The right hip joins a toy robot's rigid leg to its pelvis and shows as a dark ball between the two. The datum is the underside of a pad in the pelvis, on the leg's axis.

- Pad: 2 mm thick under the pelvis's roof. At the roof it reaches 9.7 mm inward, 4.9 outward, 13.2 forward and 7.7 back; its front edge slopes in to about 11.3 at the datum.
- Opening round it: 11.1 inward, 6.3 outward, 15.1 forward, 9.1 back.
- Leg column from below: 8 mm wide and 11 deep at its top, 1.5 mm under the datum; 8.6 × 11.6 mm at 14 mm lower.
- A 2.6 mm screw, 2.4 mm behind the axis, pulls the column up.
- A 4 × 2.8 mm plug on its wires passes 2.2 mm ahead of the axis.
- Thigh cover: 6.7 mm outward, 4 mm down.
- Load: 1.06 N m fore and aft, from a 16 N push on the top of the head, 132 mm up, shared by two legs.
- 60,000 a year.

The screw alone would let the leg rock, so the hip does two jobs: it grips the column and spreads the bending on the pelvis.

A socket 14 mm deep takes the column with 0.08 mm of play all round. Its 1.5 mm roof is clamped between column and pad. Round it, the ball's outer skin rises 2 mm past the pad to the pelvis's roof and locates on the pad's edge. Bending then bears on this wide rim. When the head is pushed back, the rear rim is 6.6 mm from the screw, so the screw sees 1,060 / 6.6 = about 160 N.

The roof has a 2.8 mm screw hole and a 5.6 × 3.4 mm way for the plug, with a funnel below so that it doesn't catch.

The skin is 1.2 mm all round the rim, and below it where the piece is hollow: inward of the socket, and ahead of its top. Elsewhere skin and socket are one wall, up to 4 mm thick in front, where a sink mark may show. The piece is moulded in black ABS and parted at its rim. The pelvis hides this line but for about 10 mm on the outer side, where the rim stands up to 0.7 mm past the pelvis; no flash may be left there.

CAD program (CadQuery, mm):

```python
"""Hip right, mirrored from the left one. The datum, the underside of the pelvis's pad, is at Z = 68; -Y is the front."""

import math
import cadquery as cq

LIMB_WALL = 1.5
RIB = 1.4
DRAFT = 1.0
STOUT_CLEAR_D = 2.8
HIP_ROOF, ROOF_PAD = 70, 2  # in the leg, and the pad under it
HIP = [(52.5, -7.5, 5.5, -7.3, 7.3, 2.8, -0.5), (58, -9.8, 5.7, -8.1, 7.9, 2.55, -1.5), (63.5, -10.8, 5.9, -9.9, 8.4, 2.35, -2.2), (HIP_ROOF, -11, 6.2, -14.5, 9, 2.3, -2.5)]
HIP_WALL = 1.2
POST_TOP = HIP_ROOF - ROOF_PAD - LIMB_WALL
POST = [(17.6, 10, 13, 3.5), (POST_TOP, 8, 11, 3)]  # height, width, depth, corner radius
POST_SCREW_Y = 2.4
POST_WIRE_Y, PLUG_WAY, FUNNEL = -2.2, (5.6, 3.4), 0.6  # passes a JST SH plug of 4 x 2.8
SLOPE = math.tan(math.radians(DRAFT))


def ring(z, x0, x1, y0, y1, n, widest=0):
    """A level outline between an ellipse (n = 2) and a rectangle."""
    points = []
    for k in range(24):
        s, c = math.sin(math.radians(15 * k + 7)), math.cos(math.radians(15 * k + 7))
        r = (abs(s) ** n + abs(c) ** n) ** (-1 / n)
        points.append(cq.Vector(widest + r * s * (x1 - widest if s > 0 else widest - x0), r * c * (y1 if c > 0 else -y0), z))
    return cq.Wire.assembleEdges([cq.Edge.makeSpline(points, periodic=True, parameters=list(range(25)))])


def sleeve(rows, wall=0, above=0):
    """A smooth body through rows, wall inside them, and run on past its upper end."""
    rings = []
    for k, (z, x0, x1, y0, y1, *rest) in enumerate(rows):
        rings.append(ring(z + above * (k == len(rows) - 1), x0 + wall, x1 - wall, y0 + wall, y1 - wall, *rest))
    return cq.Workplane(obj=cq.Solid.makeLoft(rings))


def rib(x, y, z):
    """A rib with draft: it has its size at the first limit of z, the upper one, and grows toward the second."""
    tip, root = z
    grown = SLOPE * (tip - root)
    return (
        cq.Workplane("XY", origin=(sum(x) / 2, sum(y) / 2, root))
        .rect(x[1] - x[0] + 2 * grown, y[1] - y[0] + 2 * grown)
        .extrude(tip - root, taper=DRAFT)
    )


def rounded(width, depth, corner, y, z):
    """A level rectangle with round corners."""
    return cq.Sketch().rect(width, depth).vertices().fillet(corner).moved(cq.Location(cq.Vector(0, y, z)))


def plug_way(low, high):
    """Passes a motor's plug from the leg into the torso, through a funnel.."""
    sections = [
        rounded(PLUG_WAY[0] + 2 * more, PLUG_WAY[1] + 2 * more, 1 + more, POST_WIRE_Y, z)
        for z, more in ((low - 0.1, FUNNEL + 0.1), (low + FUNNEL, 0), (high, SLOPE * (high - low - FUNNEL)))
    ]
    return cq.Workplane("XY").placeSketch(*sections).loft(ruled=True)


def leg_post(wall=0):
    """The frame's column, on which the leg's covers are stacked."""
    sections = [rounded(width - 2 * wall, depth - 2 * wall, corner - wall, 0, z) for z, width, depth, corner in POST]
    return cq.Workplane("XY").placeSketch(*sections).loft(ruled=True)


def make_hip_left():
    """The black ball of the hip: a socket for the leg's column, clamped under the pelvis's roof. Its rim takes the leg's bending."""
    cap, wide, deep = HIP_ROOF - ROOF_PAD, POST[1][1] / 2 + RIB, POST[1][2] / 2 + RIB
    room = (
        sleeve(HIP, HIP_WALL, above=0.3)
        .cut(cq.Workplane("XY", origin=(0, 0, HIP[0][0] + 3)).rect(60, 60).extrude(-10))
        .cut(rib((-wide, 10), (-deep, 12), (cap, HIP[0][0])))
        .cut(rib((-wide - 0.5, 9), (-13, 0), (cap - 5, HIP[0][0])))
    )
    screw = cq.Workplane("XY", origin=(0, POST_SCREW_Y, POST_TOP - 1)).circle(STOUT_CLEAR_D / 2).extrude(HIP_ROOF - POST_TOP + 1)
    return sleeve(HIP).cut(room).cut(leg_post(-0.08)).cut(plug_way(POST_TOP, HIP_ROOF)).cut(screw)


result = make_hip_left().mirror("YZ")
```
